This part closes the back of an 80 mm three-jaw chuck, and keeps the scroll that moves the jaws from dropping away from them. Heights are from the chuck body's rear face, going in.

- Body: a round room 55 mm across. Its central hub is 30 mm across with a 16 mm bore, and ends at 6.5 mm with three M3 threads, 8 mm deep, on a 24 mm circle.
- The mounting plate's spigot fills the first 3 mm.
- Scroll: a flat underside at 25.5 mm, from 30 to 42 mm across. It needs a little play. Only its own weight, about 1 N, rests on this part.
- Three pinions lie radially at 16.5 mm, midway between the threads. Their necks are up to 6.1 mm thick inside a radius of 18.5 mm. Their teeth start at radius 21 mm and come down to 7.6 mm.
- Fitted from behind, after scroll and pinions.
- Keeps out chips; a 12 mm bar passes through.
- 1,500 a year.

Two jobs, closing the room and holding up the scroll, are done by one turned piece: a disc with a sleeve on it.

The disc is 54.8 mm across, which leaves a gap of 0.1 mm for chips. It sits on the hub's end and is 3 mm thick, so it stays 0.5 mm clear of the spigot. That gap has no room for screw heads, so the three M3 holes are countersunk. The pinions' teeth pass 1.1 mm above the disc. Its 16 mm bore matches the hub's.

The sleeve fits round the hub, 30.2 mm inside and 37 mm outside, and so stays 2.5 mm inside the pinions' teeth. It ends 0.15 mm below the scroll, which can turn freely but cannot sink out of the jaws.

The pinions' necks cross the sleeve and are already in place when the cover goes on. Three notches 7 mm wide, open at the sleeve's end, let it slide over them.

With only the scroll's weight to carry, free-cutting steel is enough. Notches and holes follow the turning.

CAD program (CadQuery, mm):

```python
"""Cover. Its sleeve keeps the scroll from dropping out of the jaws' teeth.

z = 0 is the disc's rear face, 3.5 mm in from the chuck body's rear face; z points into the chuck.
"""

import cadquery as cq

CHUCK_BORE = 16
RECESS_H = 3.5
ROOM_D = 55
CHUCK_HUB_D = 30
SCROLL_PLAY = 0.15
COVER_T, COVER_CIRCLE, COVER_SLEEVE_D, NOTCH_W = 3, 24, 37, 7
COVER_HOLE = 3.4
COVER_SINK = 6.72
SCROLL_SEAT = 25.5
PINION_Z = 16.5
PINION_AT = 60
COVER_D, COVER_BORE, COVER_H = ROOM_D - 0.2, CHUCK_HUB_D + 0.2, SCROLL_SEAT - SCROLL_PLAY - RECESS_H
NOTCH_Z = PINION_Z - RECESS_H - NOTCH_W / 2

notches = (
    cq.Workplane("XY", origin=(0, 0, NOTCH_Z))
    .polarArray(COVER_SLEEVE_D / 2, PINION_AT, 360, 3)
    .rect(2 * NOTCH_W, NOTCH_W)
    .extrude(COVER_H)
)

result = (
    cq.Workplane("XY")
    .circle(COVER_D / 2)
    .circle(CHUCK_BORE / 2)
    .extrude(COVER_T)
    .faces(">Z")
    .workplane(origin=(0, 0, 0))
    .circle(COVER_SLEEVE_D / 2)
    .circle(COVER_BORE / 2)
    .extrude(COVER_H - COVER_T)
    .cut(notches)
    .faces("<Z")
    .workplane(origin=(0, 0, 0))
    .polarArray(COVER_CIRCLE / 2, 0, 360, 3)
    .cskHole(COVER_HOLE, COVER_SINK, 90)
)
```
